A robot's fork must be free to swivel a little more than half a turn either way and then stop dead. A 10 mm pin on the turning ring travels on a 207.5 mm radius. Design the lever that it runs into.

The lever pivots 255 mm from the swivel axis, on a shoulder screw 10 mm thick with a 10 mm long shoulder. The pin pushes it aside by 35°, until its far end rests against one of two fixed 10 mm dowels. These stand 57.9 mm from the pivot, 48.3° to either side of the outward radius. It must work from both directions.

At the drive's peak torque the pin presses with 3.4 kN, 48 mm from the pivot. After a runaway the lever may bend, as long as it is easy to replace. One per robot, 20 a year.

Two equal arms make the lever work from both directions and either way round. Each arm is 60 mm from pivot to tip centre, with a 16 mm round tip. The nose thus reaches past the pin's path, which passes 47.5 mm from the pivot.

The hub is 26 mm across, and straight flanks taper from it to the tips. Pin and dowel both bear on these flanks. The taper puts width where the bending is greatest: 3,400 x 48 = 163 N m at the pivot hole. With 9.5 mm of thickness that gives about 160 MPa, below the 235 MPa at which the steel yields.

Plain S235 suits a part that may bend in a runaway. It is laser-cut, ground to 9.5 mm and reamed to 10 mm. The shoulder is longer than the lever is thick, so the screw can be tightened fully while the lever swings free.

The model, in build123d:

```python
"""Stop pawl. Its pivot is at the origin; nose and tail are alike, and taper from the hub."""

import math
from build123d import *

GRINDING_STOCK = 0.5
SLEW_PIN = 10
PAWL_ARM = 60
PAWL_HUB = 26
PAWL_TIP = 16
PAWL_T = 10 - GRINDING_STOCK
PAWL_TAPER = math.degrees(math.asin((PAWL_HUB - PAWL_TIP) / 2 / PAWL_ARM))

with BuildPart() as pawl:
    with BuildSketch():
        with BuildLine():
            hub = CenterArc((0, 0), PAWL_HUB / 2, 90 - PAWL_TAPER, 2 * PAWL_TAPER)
            tail = CenterArc((PAWL_ARM, 0), PAWL_TIP / 2, PAWL_TAPER - 90, 180 - 2 * PAWL_TAPER)
            nose = CenterArc((-PAWL_ARM, 0), PAWL_TIP / 2, PAWL_TAPER + 90, 180 - 2 * PAWL_TAPER)
            mirror([Line(tail @ 1, hub @ 0), hub, Line(hub @ 1, nose @ 0)], Plane.XZ)
        make_face()
        Circle(SLEW_PIN / 2, mode=Mode.SUBTRACT)
    extrude(amount=PAWL_T)

result = pawl.part
```
